- Closes one end of a robot's floor track, and carries the carriage's end stop and a limit switch. 150 a year.
- Datum: the track's end face; x from the track's left edge, heights from the floor. The track is 296 wide.
- Track: four M5 threads at x = 42, 99, 159 and 242, height 43.
- Shock absorber: body M20 x 1.5, 110 long, axis at x = -15, height 46. Its nose is flush with the end face; the body points outward.
- Limit switch: lies on a level face at height 76.2, on two M4 screws at x = -15 and 25, 27 outward.
- An 8 mm cable leaves along the track's floor; keep the lowest 20 mm free.
- Up to height 80 the carriage comes within 7 mm of the end face; above that, parts of it pass up to 7 mm beyond.
- Load: 1.6 kN outward on the absorber in a crash.
- Cold, damp air.

The absorber sits 57 mm outside the first track screw, so the piece must resist bending and twist, and it also needs an upright face and a level one. An angle gives both. I saw 346 mm from a 50.8 x 38.1 x 6.35 extrusion and drill it in a jig; no milling is needed.

The upright leg starts 25.4 mm above the floor, which lets the cable pass below. It has four 5.5 mm holes for the track screws and the M20 x 1.5 thread, cut straight into its 6.35 mm. The beam runs on to x = -35, which leaves 10 mm of metal beside that thread. The level leg points outward, away from the carriage, and takes the switch on two M4 threads.

In a crash 1.6 kN x 57 mm make 91 N m. With the twist that is an estimated 84 MPa, of about 170. The sawn ends are chamfered by 0.3 for the fitter's hands.

CAD program (OpenSCAD, mm):

```openscad
// Near beam. x = -70 is the track's left edge, y = 0 its end face with -y outward, and z = 0 the floor.

$fn = 96;
eps = 0.01;

CLEARANCE_5 = 5.5;  // ISO 273 medium
EDGE_BREAK = 0.3;  // on cut edges that a hand meets, where the piece is too large to tumble
BED_H = 49;
RAIL_X = [-56, 200];
COVER_SCREW_X = [-28, 29, 89, 172];
BED_END_HOLES = [for (x = COVER_SCREW_X) [x, BED_H - 6]];
BEAM_TOP = 76.2;
BEAM_H = 50.8;
BEAM_W = 38.1;
BEAM_T = 6.35;
NEAR_BEAM_X = [-105, 241];
ABSORBER_D = 20;
ABSORBER_Z = 46;
LIMIT_X = -65;
LIMIT_HEAD = 20;
LIMIT_HOLES = [[-20, 17], [20, 17]];
LIMIT_HOLE_D = 4;
LEG_T = 10;
LEG_OUT = 24;

LEG_X = RAIL_X[0] - LEG_OUT - LEG_T / 2;
ABSORBER_AT = [LEG_X, ABSORBER_Z];  // the carriage runs into the absorber here

// A hole down from z = 0.
module hole(d, depth) {
    translate([0, 0, -depth - eps])
        cylinder(d = d, h = depth + 2 * eps);
}

// A hole from the end face y = 0 through the upright leg; at gives x and z.
module face_hole(at, d) {
    translate([at[0], 0, at[1]])
        rotate([-90, 0, 0])
            hole(d, BEAM_T);
}

// The limit switch's place on the beam; its head is flush with the beam's face, and its y runs outward.
module limit_seat() {
    translate([LIMIT_X, -LIMIT_HEAD / 2, BEAM_TOP])
        rotate([0, 0, 180])
            children();
}

// One leg of the angle, w wide and h high from its top inner edge, with its end edges broken.
module leg(w, h) {
    length = NEAR_BEAM_X[1] - NEAR_BEAM_X[0];
    c = EDGE_BREAK;
    translate([NEAR_BEAM_X[0], -w, BEAM_TOP - h])
        hull() {
            translate([c, 0, 0])
                cube([length - 2 * c, w, h]);
            translate([0, c, c])
                cube([length, w - 2 * c, h - 2 * c]);
        }
}

difference() {
    union() {
        leg(BEAM_T, BEAM_H);
        leg(BEAM_W, BEAM_T);
    }
    for (p = BED_END_HOLES)
        face_hole(p, CLEARANCE_5);
    face_hole(ABSORBER_AT, ABSORBER_D);  // M20 x 1.5
    limit_seat()
        for (p = LIMIT_HOLES)
            translate(p)
                hole(LIMIT_HOLE_D, BEAM_T);
}
```
